- Covers the side of a robot's right forearm that faces its body. The audience sees the other half, which should show no screws.
- Datum: elbow axis; distances along the forearm.
- Core: a 30 mm tube on the plane where the halves meet. A 5 mm pin crosses it at 110 mm and reaches 20 mm from the tube's axis into each half.
- Outer half: edge at 41 mm to each side of the middle at 40 mm, then 42 at 110, 39 at 190 and 34 at 248 mm, its end. It has holes for 2.9 mm tapping screws at 110 and 215 mm, 20 mm above and below the tube's axis.
- Elbow: the forearm bends upward by 21° to 38° from the upper arm, whose cover ends 60 mm before the axis and is 81 mm high there. The elbow fork's collar is 52 mm across.
- White, light, indoors.
- Ten a year.

Since the audience's half must stay clean, all four screws enter here and pull both halves onto the tube.

At ten a year, powder-printed PA12 with paint is the sensible way to a curved skin. The wall is 2.5 mm, and the edge follows the other half, with 0.3 mm left to the meeting plane so the tube and not the edges takes the clamping.

- Two 14 mm saddles, at 110 and 215 mm, rest on the tube. The first has a 5.5 mm hole for the pin, which stops the cover from turning or sliding.
- Four screw bosses stand beside the tube. The heads sit 4 mm from the meeting plane, so 16 mm screws put nearly 12 mm into the outer half.
- The elbow end is cut on a slant, from 42 mm at the lower edge to 89 mm at the upper one. The upper edge is inside the bend. At 38° it stays about 115 mm from the upper arm's cover, and the lower edge about 118 mm. A straight end would also clear, by about 70 mm, so the slant only evens the opening.
- The elbow end is open for the fork; a wall with a 31 mm hole closes the wrist end.

The model, in CadQuery:

```python
"""Right inner forearm shell. x runs from the elbow axis to the wrist, z from the tube's axis toward the body; -y is up."""

import math
import cadquery as cq

WALL = 2.5  # of the printed shells
CLEAR = {2: 2.4, 3: 3.4, 4: 4.5, 5: 5.5, 6: 6.6, 8: 9, 10: 11}  # ISO 273 medium
ARM_TUBE = 30
CROSS_PIN = 5
FOREARM_SHELL, FOREARM_GAP, FOREARM_SCREWS = [(40, -41, 41, 39, 2.4), (110, -42, 42, 40, 2.4), (190, -39, 39, 37, 2.4), (248, -34, 34, 33, 2.4)], 0.6, (110, 215)
FOREARM_SLANT, BOSS_D, BOSS_SEAT = 50, 14, 4
FOREARM_SCREW_Y, FOREARM_BOSS = 20, 9.5
FOREARM_PIN_L = 40  # through the tube into both shells


def posts(diameter, spots, z, length):
    """Upright cylinders that start at height z."""
    return cq.Workplane("XY", origin=(0, 0, z)).pushPoints(spots).circle(diameter / 2).extrude(length)


def arch(x, y0, y1, high, fullness, base=0):
    """Half of a superellipse across x, as a spline through evenly spaced points."""
    turns = [k * math.pi / 400 for k in range(401)]
    power = lambda v: math.copysign(abs(round(v, 12)) ** (2 / fullness), v)
    fine = [cq.Vector(x, (y0 + y1) / 2 + (y1 - y0) / 2 * power(math.cos(t)), base + (high - base) * power(math.sin(t))) for t in turns]
    run = [0]
    for a, b in zip(fine, fine[1:]):
        run.append(run[-1] + (b - a).Length)
    points = [fine[0]]
    for k in range(1, 12):
        s = run[-1] * k / 12
        i = sum(r <= s for r in run) - 1
        points.append(fine[i] + (fine[i + 1] - fine[i]) * ((s - run[i]) / (run[i + 1] - run[i])))
    points.append(fine[-1])
    ways = [cq.Vector(0, 0, math.copysign(run[-1] / 12, way * high)) for way in (1, -1)]
    return cq.Edge.makeSpline(points, tangents=ways, parameters=list(range(13)), scale=False)


def even(rows, count=20):
    """Rows at even steps, on curves that pass through the given ones without overshooting."""
    steps = [math.hypot(b[0] - a[0], max(abs(v - u) for u, v in zip(a[1:4], b[1:4]))) for a, b in zip(rows, rows[1:])]
    rates = [[(v - u) / h for u, v in zip(a, b)] for a, b, h in zip(rows, rows[1:], steps)]
    slopes = [rates[0], *([2 * p * q / (p + q) if p * q > 0 else 0 for p, q in zip(a, b)] for a, b in zip(rates, rates[1:])), rates[-1]]
    out = []
    for i in range(count):
        s, k = i * sum(steps) / (count - 1), 0
        while k < len(steps) - 1 and s > steps[k]:
            s, k = s - steps[k], k + 1
        t, h = s / steps[k], steps[k]
        out.append([(1 + 2 * t) * (1 - t) ** 2 * a + t * (1 - t) ** 2 * h * p + t * t * (3 - 2 * t) * b + t * t * (t - 1) * h * q
                    for a, b, p, q in zip(rows[k], rows[k + 1], slopes[k], slopes[k + 1])])
    return out


def inner_rows(rows, wall, past):
    """The rows of the room inside a wall, which runs past each end by so much."""
    near = [(rows[max(k - 1, 0)], rows[min(k + 1, len(rows) - 1)]) for k in range(len(rows))]
    inset = [[wall * math.hypot(1, (b[i] - a[i]) / (b[0] - a[0])) for i in (1, 2, 3)] for a, b in near]
    rows = [[r[0], r[1] + w[0], r[2] - w[1], r[3] - w[2], r[4]] for r, w in zip(rows, inset)]
    for end, inner, reach in ((0, 1, past[0]), (-1, -2, past[1])):
        share = reach / abs(rows[end][0] - rows[inner][0])
        rows[end] = [a + (a - b) * share for a, b in zip(rows[end], rows[inner])]
    return rows


def half_body(rows, wall=0, past=(0, 0)):
    """The smooth half body through rows, or with wall the room inside it."""
    arches = [arch(*row, base=-1 if wall else 0) for row in even(inner_rows(rows, wall, past))]
    wires = [cq.Wire.assembleEdges([edge, cq.Edge.makeLine(edge.endPoint(), edge.startPoint())]) for edge in arches]
    return cq.Workplane(obj=cq.Solid.makeLoft(wires)).translate((0, 0, FOREARM_GAP / 2))


def make_right_inner_forearm_shell():
    """Half of a forearm's cover, pinned to the tube. Four screws from the inner half draw both onto it."""
    start, end, reach = FOREARM_SHELL[0][0], FOREARM_SHELL[-1][0], FOREARM_SHELL[0][2] + 2
    saddles = [(x, 0) for x in FOREARM_SCREWS]
    spots = [(x, k * FOREARM_SCREW_Y) for x in FOREARM_SCREWS for k in (-1, 1)]

    room = (
        half_body(FOREARM_SHELL, WALL, (1, -WALL))
        .cut(posts(BOSS_D, saddles, ARM_TUBE / 2 - 3, reach))
        .cut(posts(FOREARM_BOSS, spots, 0, reach))
    )
    tube = cq.Workplane("YZ", origin=(start, 0, 0)).circle(ARM_TUBE / 2).extrude(FOREARM_SCREWS[1] + BOSS_D - start)
    wrist = cq.Workplane("YZ", origin=(end - 2 * WALL, 0, 0)).circle((ARM_TUBE + 1) / 2).extrude(4 * WALL)
    slant = (
        cq.Workplane("XY")
        .polyline([(start - 2, reach), (start + 1, reach), (start + FOREARM_SLANT, -reach), (start - 2, -reach)])
        .close()
        .extrude(reach)
    )
    return (
        half_body(FOREARM_SHELL)
        .cut(room)
        .cut(tube)
        .cut(wrist)
        .cut(posts(CLEAR[CROSS_PIN], saddles[:1], 0, FOREARM_PIN_L / 2 + 1))
        .cut(slant)
        .cut(posts(3.2, spots, 0, reach))
        .cut(posts(6.5, spots, BOSS_SEAT, reach))
    )


result = make_right_inner_forearm_shell()
```
